A 0.36 kg lens barrel tilts in this yoke, whose axis must hold its direction to seconds of arc. Heights are from the instrument's underside; the turntable's axis is x = y = 0, front −y.

- Turntable at 115: M4 (±41.5,±16), 3 mm dowels (±41.5,0).
- Tilt axis: along x, height 176. Bearing holders: 28 mm spigots, flanges at x ±33.3, M3 on radius 26.3, 30° either side of vertical.
- Barrel: sweeps radius 46.1, half width 25.5; enters from the front.
- Left face: encoder heads, M3, y ±12, heights 137 and 215.
- Right upright, inner face: bumpers, 2.5 mm holes, radius 19.5, 58.3° either side of straight down.
- Circuit board at 233: M3 (±22,2), (±20,42).
- Level sensor at 121, centre (−44,45): M3, radius 11.8, 90°, 210°, 330°.
- Lamp unit: ridge, radius 1.6, leaning back 1° through (−13,−19) at height 246, rocking 2°; M3 at x −23 and −3, height 253.

Dry inside. 3,000 yearly.

The weight is trifling; stiffness and the line between the two bearing seats decide. I close the uprights with a 4 mm bridge at the top, because an open fork would let them spread. The bridge's underside is at 224, 1.9 mm above the barrel's sweep, and it carries the circuit board on four pillars.

So many faces and pillars suit die casting in A380 at this volume. The inner faces lean 1° so that the core draws out. The uprights are about 5.5 mm thick at the tilt axis, and each has two short ribs outside, where it meets the feet.

Feet and sides are milled, the dowels' holes reamed, and both 28 mm seats bored in line from one side, so the bearings share one axis.

The level sensor stands on a shelf of the foot, so it leans with the axis. At the top front, a tab has a right-angled vee for the lamp unit's ridge. The tab's face stands 0.6 mm back, which leaves room to rock, and a tapped hole on each side takes an aiming screw.

The model, in CadQuery:

```python
"""Yoke."""

import math
import cadquery as cq

AXIS_Z = 176
CAST_R = 0.6
YOKE_Z = 115
YOKE_SCREWS = [(s * 41.5, y) for s in (-1, 1) for y in (-16, 16)]
YOKE_DOWELS, DOWEL_D = [(x, 0) for x, y in YOKE_SCREWS[::2]], 3
SENSOR_AT, SENSOR_Z, SENSOR_EARS, SENSOR_ANGLES = (-44, 45), 121, 11.8, (90, 210, 330)  # on a shelf of the yoke, so that it leans with the tilt axis
YOKE_IN, YOKE_OUT, YOKE_SEAT, YOKE_BORE, BRIDGE_Z, YOKE_TOP, FOOT_T = 27, 33.8, 33.3, 28, 224, 228, 4
CONTROL_Z, CONTROL_SCREWS = 233, [(-22, 2), (22, 2), (-20, 42), (20, 42)]
TAB_X, TAB_Y, TAB_Z, TAB_W, TAB_TOP = -13, -19, 246, 30, 264
AIM_Z, AIM_ARM, AIM_GAP, RIDGE_R = 253, 10, 0.6, 1.6  # the lamp unit rocks on its ridge in the tab's vee, 2 degrees each way; a screw on each side aims and locks it
TILT_SCREW_R = 26.3
TILT_READER_R = 39
TILT_READER_EARS = 12
TILT_READERS_Z = AXIS_Z + TILT_READER_R, AXIS_Z - TILT_READER_R  # two opposed heads cancel the disc's eccentricity
STOP_R = 19.5
STOP_PAD_ANGLE = 58.3
Z = cq.Vector(0, 0, 1)


def tan(degrees):
    return math.tan(math.radians(degrees))


def polar(r, degrees):
    return r * math.cos(math.radians(degrees)), r * math.sin(math.radians(degrees))


def ring(r, angles):
    return [polar(r, a) for a in angles]


def level(z):
    return cq.Workplane("XY", origin=(0, 0, z))


def outline(points, z):
    """A flat wire through (u, v) or (u, v, corner radius)."""
    at, marks = [cq.Vector(p[0], p[1]) for p in points], []
    for k, p in enumerate(points):
        if len(p) < 3 or not p[2]:
            marks.append([at[k]])
            continue
        a, b = (at[k - 1] - at[k]).normalized(), (at[(k + 1) % len(at)] - at[k]).normalized()
        half = math.acos(a.dot(b)) / 2
        marks.append([at[k] + a * (p[2] / math.tan(half)), at[k] + (a + b).normalized() * (p[2] / math.sin(half) - p[2]), at[k] + b * (p[2] / math.tan(half))])
    path = level(z).moveTo(marks[0][0].x, marks[0][0].y)
    for k, mark in enumerate(marks):
        if k:
            path = path.lineTo(mark[0].x, mark[0].y)
        if len(mark) == 3:
            path = path.threePointArc(mark[1].toTuple()[:2], mark[2].toTuple()[:2])
    return path.close().val()


def box(w, h, r=0, u=0, v=0):
    return [(u - w / 2, v - h / 2, r), (u + w / 2, v - h / 2, r), (u + w / 2, v + h / 2, r), (u - w / 2, v + h / 2, r)]


def inset(points, by):
    """An anticlockwise outline, moved inward."""
    out = []
    for k, p in enumerate(points):
        a, b, c = (cq.Vector(q[0], q[1]) for q in (points[k - 1], p, points[(k + 1) % len(points)]))
        m, n = Z.cross((b - a).normalized()), Z.cross((c - b).normalized())
        q, r = b + (m + n) * (by / (1 + m.dot(n))), p[2] if len(p) > 2 else 0
        out.append((q.x, q.y, r and r - by))
    return out


def blend(*wires):
    return cq.Solid.makeLoft(list(wires), True)


def prism(points, z, height, draft):
    """An outline drawn up from its level, narrowing by the draft."""
    return blend(outline(points, z), outline(inset(points, height * tan(draft)), z + height))


def rods(points, z, d, height, draft):
    """Upright cones, narrowing by the draft."""
    return cq.Workplane().newObject([cq.Solid.makeCone(d / 2, d / 2 - height * tan(draft), height, cq.Vector(x, y, z), Z) for x, y in points])


def inside_corners(part):
    found, faces = [], [(f, f.Edges()) for f in part.Faces()]
    for edge in part.Edges():
        beside = [f for f, edges in faces if any(edge.isSame(e) for e in edges)]
        if len(beside) == 2:
            p = edge.positionAt(0.5)
            a, b = (f.normalAt(p) for f in beside)
            if a.dot(b) < 0.9:
                across = (a - b).normalized() * 0.05
                if part.isInside(p + across) or part.isInside(p - across):
                    found.append(edge)
    return found


SENSOR_SCREWS = [(SENSOR_AT[0] + x, SENSOR_AT[1] + y) for x, y in ring(SENSOR_EARS, SENSOR_ANGLES)]
TILT_SCREWS = ring(TILT_SCREW_R, (60, 120, 240, 300))
STOP_PADS = ring(STOP_R, (270 - STOP_PAD_ANGLE, 270 + STOP_PAD_ANGLE))
TAB_PLANE = cq.Plane(origin=(0, TAB_Y, TAB_Z), xDir=(1, 0, 0), normal=(0, -1, tan(1)))
AIM_SCREWS = [(TAB_X + s * AIM_ARM, AIM_Z - TAB_Z) for s in (-1, 1)]
SEAT_LOW_Z = TILT_READERS_Z[1] - 6
SENSOR_SHELF = [(-YOKE_IN, 15), (-YOKE_IN, 41, 5), (SENSOR_AT[0], 68, 5.5), (-62, 40, 5.5), (-46, 15)]


def yoke_in(z):
    return YOKE_IN + (BRIDGE_Z - z) * tan(1)


def yoke_gap():
    return (
        cq.Workplane("XZ", origin=(0, 80, 0))
        .polyline([(-yoke_in(100), 100), (yoke_in(100), 100), (YOKE_IN, BRIDGE_Z), (-YOKE_IN, BRIDGE_Z)])
        .close()
        .extrude(160)
        .edges("|Y and >Z")
        .fillet(1.5)
    )


def yoke_casting():
    low = YOKE_Z - 0.5
    yoke = cq.Workplane(obj=blend(outline(box(2 * YOKE_OUT + 4, 54, 2), low), outline(box(2 * YOKE_OUT, 43, 2, v=0.5), YOKE_TOP)))
    yoke = yoke.union(cq.Workplane().newObject([prism(shape, low, FOOT_T + 0.5, 3) for shape in (box(94, 44, 5), SENSOR_SHELF)]))
    yoke = yoke.union(rods(SENSOR_SCREWS, YOKE_Z + 1, 7.6, SENSOR_Z - YOKE_Z - 0.7, 3))
    for y in (-7, 7):  # ribs from the feet up the outside of the uprights
        yoke = yoke.union(cq.Workplane(obj=blend(outline(box(90, 3.2, v=y), low + 1), outline(box(2 * YOKE_OUT + 1, 2.2, v=y), SEAT_LOW_Z - 1))))
    yoke = yoke.cut(yoke_gap())
    yoke = yoke.union(cq.Workplane(obj=prism(box(50, 32, 4, v=32), BRIDGE_Z, YOKE_TOP - BRIDGE_Z, 3)))
    yoke = yoke.union(rods(CONTROL_SCREWS, YOKE_TOP - 1, 7.4, CONTROL_Z - YOKE_TOP + 1, 3))
    tab = box(TAB_W, 5.8, 1, TAB_X, TAB_Y + AIM_GAP - (TAB_Z - YOKE_TOP + 1) * tan(1) + 2.9)
    yoke = yoke.union(cq.Workplane(obj=prism(tab, YOKE_TOP - 1, TAB_TOP - YOKE_TOP + 1, 1)))
    yoke = yoke.cut(rods(YOKE_SCREWS, low - 1, 4.4, 7, -2))
    yoke = yoke.newObject(inside_corners(yoke.val())).fillet(CAST_R)
    apex = RIDGE_R * math.sqrt(2)
    vee = (
        cq.Workplane("XZ", origin=(0, YOKE_TOP + 6 - TAB_Z, 0))
        .polyline([(TAB_X, -apex), (TAB_X + apex, 0), (TAB_X - apex, 0)])
        .close()
        .extrude(YOKE_TOP - TAB_TOP)
    )
    return yoke.cut(cq.Workplane(obj=vee.val().moved(cq.Location(TAB_PLANE))))


def yoke_side_holes():
    """(side, y, z, diameter) of the holes in the uprights' milled faces."""
    return ([(s, y, AXIS_Z + z, 3) for s in (1, -1) for y, z in TILT_SCREWS] + [(-1, y, z, 3) for z in TILT_READERS_Z for y in (-TILT_READER_EARS, TILT_READER_EARS)]
            + [(1, y, AXIS_Z + z, 2.5) for y, z in STOP_PADS])


yoke = (
    yoke_casting()
    .cut(level(YOKE_Z).rect(200, 200).extrude(-5))
    .cut(level(SENSOR_Z).pushPoints(SENSOR_SCREWS).circle(9 / 2).extrude(1))
    .cut(level(YOKE_Z).pushPoints(SENSOR_SCREWS).circle(3 / 2).extrude(7))
    .cut(level(SEAT_LOW_Z).rarray(2 * (YOKE_SEAT + 5), 1, 2, 1).rect(10, 80).extrude(100))
    .cut(cq.Workplane("YZ", origin=(-40, 0, AXIS_Z)).circle(YOKE_BORE / 2).extrude(80))
)
for s, y, z, d in yoke_side_holes():
    yoke = yoke.cut(cq.Workplane("YZ", origin=(s * 35, y, z)).circle(d / 2).extrude(-s * 9))
yoke = (
    yoke
    .cut(level(BRIDGE_Z - 1).pushPoints(CONTROL_SCREWS).circle(3 / 2).extrude(12))
    .cut(level(YOKE_Z).pushPoints(YOKE_DOWELS).circle((DOWEL_D + 0.02) / 2).extrude(FOOT_T))
    .cut(cq.Workplane(TAB_PLANE).pushPoints(AIM_SCREWS).circle(3 / 2).extrude(-8))
)

result = yoke
```
